A servo motor's rotor must not shift when its carton is dropped. Your part holds the front bearing's outer ring in its seat.

The bearing is 35 mm outside, and its outer ring's face begins at 29 mm. That face stands 0.15 mm proud of three bosses with M3 threads, on a 45 mm circle at 90, 210 and 330°. The rotor weighs 0.5 kg and the shock is 100 g along the shaft, so allow for 500 N.

When the part is fitted, the bearing is already on the shaft and in its seat. Behind it the shaft is 20 mm across for 17 mm, and then comes a rotor 34 mm across. Later the stator's winding will stand 5.5 mm behind the bearing's face; keep 1 mm clear of it, screw heads included. The housing round all this has a 67 mm bore.

12,000 a year.

A closed ring can't get past the bearing or the rotor, so the plate is open at one side. The gap is 21 mm wide and slides over the 20 mm shaft with 0.5 mm to spare on each side.

The bore is 30 mm, so the plate touches only the outer ring, over about 2 mm of its face, and stays off the shields. The outside is 54 mm, which leaves 2.8 mm of metal beyond the screw holes.

It is a flat stamping in 301 spring strip, 1.5 mm thick. As the screws pull it down over the 0.15 mm step it bends and keeps pressing. I estimate about 1 kN of clamp, twice the shock load; that is to be tested.

With 2.4 mm screw heads the stack ends 3.9 mm behind the bearing, 1.6 mm short of the winding.

The model, in FreeCAD:

```python
"""Bearing retainer. Open at one side, so that it slides in behind the bearing, which it clamps with about 1 kN."""

import FreeCAD as App
import Part
from FreeCAD import Vector
from math import cos, radians, sin, sqrt

m3_clear = 3.4
retainer_circle, retainer_angles = 45, (90, 210, 330)
retainer_d, retainer_bore, retainer_t, retainer_gap = 54, 30, 1.5, 21


def polar(diameter, angles):
    return [(diameter / 2 * cos(radians(a)), diameter / 2 * sin(radians(a))) for a in angles]


# Open ring, with the gap towards -y
x = retainer_gap / 2
y_outer = -sqrt((retainer_d / 2) ** 2 - x ** 2)
y_inner = -sqrt((retainer_bore / 2) ** 2 - x ** 2)
outer_right, outer_left = Vector(x, y_outer, 0), Vector(-x, y_outer, 0)
inner_right, inner_left = Vector(x, y_inner, 0), Vector(-x, y_inner, 0)

plate = Part.Face(Part.Wire([
    Part.Arc(outer_right, Vector(0, retainer_d / 2, 0), outer_left).toShape(),
    Part.LineSegment(outer_left, inner_left).toShape(),
    Part.Arc(inner_left, Vector(0, retainer_bore / 2, 0), inner_right).toShape(),
    Part.LineSegment(inner_right, outer_right).toShape(),
]))
retainer = plate.extrude(Vector(0, 0, retainer_t))

for px, py in polar(retainer_circle, retainer_angles):
    retainer = retainer.cut(Part.makeCylinder(m3_clear / 2, retainer_t + 2, Vector(px, py, -1)))

result = retainer
Part.show(result)
```
